Under the tail of a 17 kg robot a small caster swivels without end on one ball bearing. I need the piece that joins its fork to the bearing's inner ring, 40 a year.

Heights from the floor: the bearing (25 x 37 x 7) lies from 74 to 81, and its fixed housing also ends at 74. Batteries rest at 82. The fork's flat crown has its top at 73 and is 2.5 thick. It has a 6.2 hole on the swivel's axis and three 3.4 holes on a 15 mm circle, one of them directly opposite the wheel. The crown reaches 14 mm from the axis toward the wheel, whose axle is offset by 22.

If someone leans on the tail while the robot carries its 10 kg payload, up to 390 N comes up through the wheel. Floors are dry, with some grit.

There are only 9 mm between the fork and the batteries, so a normal kingpin with a nut is out. I make a short plug instead, turned from both ends in 303 stainless, which won't rust next to the floor.

The journal is 25.006 mm for a light press fit and ends level with the bearing, 1 mm under the batteries. Below it a 28.5 mm shoulder, 1 mm thick, pushes the inner ring up and keeps the turning fork 1 mm clear of the fixed housing. On its 147 mm² the 390 N makes 2.7 MPa.

A 6 mm pilot centres the fork, and three M3 threads run right through the 8 mm body. The wheel's offset tries to prise the crown off over its front edge: 390 x (22 − 14) / 21.5 = 145 N on the rear screw, far below what an M3 holds.

The part in CadQuery (millimetres):

```python
"""Swivel stem."""

import cadquery as cq

LEAD = 0.4
TRAY_TOP = 82
BEARINGS = {"6901": (12, 15.8, 24, 6), "608": (8, 12.5, 22, 7), "6805": (25, 28.8, 37, 7)}  # bore, shoulder, outside, width
JOURNALS = {size: bore + (-0.01 if size == "608" else 0.006) for size, (bore, *_) in BEARINGS.items()}  # k5; the 608, which this part doesn't use, gets a sliding g6
FORK_TOP = 73
SWIVEL_LIP = 1
STEM_SHOULDER_D = 28.5
STEM_PILOT_D = 6
STEM_PILOT_H = 2
STEM_PCD = 15
SWIVEL_TOP = TRAY_TOP - SWIVEL_LIP
SWIVEL_Z = SWIVEL_TOP - BEARINGS["6805"][3]

STEM_FOOT, STEM_R = FORK_TOP - STEM_PILOT_H, JOURNALS["6805"] / 2
STEM_PILOT = [(STEM_PILOT_D / 2 - LEAD, STEM_FOOT), (STEM_PILOT_D / 2, STEM_FOOT + LEAD), (STEM_PILOT_D / 2, FORK_TOP), (STEM_SHOULDER_D / 2, FORK_TOP)]
STEM_JOURNAL = [(STEM_SHOULDER_D / 2, SWIVEL_Z), (STEM_R, SWIVEL_Z), (STEM_R, SWIVEL_TOP - LEAD), (STEM_R - LEAD, SWIVEL_TOP)]

stem = (
    cq.Workplane("XZ")
    .polyline([(0, STEM_FOOT), *STEM_PILOT, *STEM_JOURNAL, (0, SWIVEL_TOP)])
    .close()
    .revolve(360, (0, 0, 0), (0, 1, 0))
    .faces(">Z")
    .workplane(origin=(0, 0, SWIVEL_TOP))
    .polarArray(STEM_PCD / 2, 30, 360, 3)
    .hole(3)
)

result = stem
```
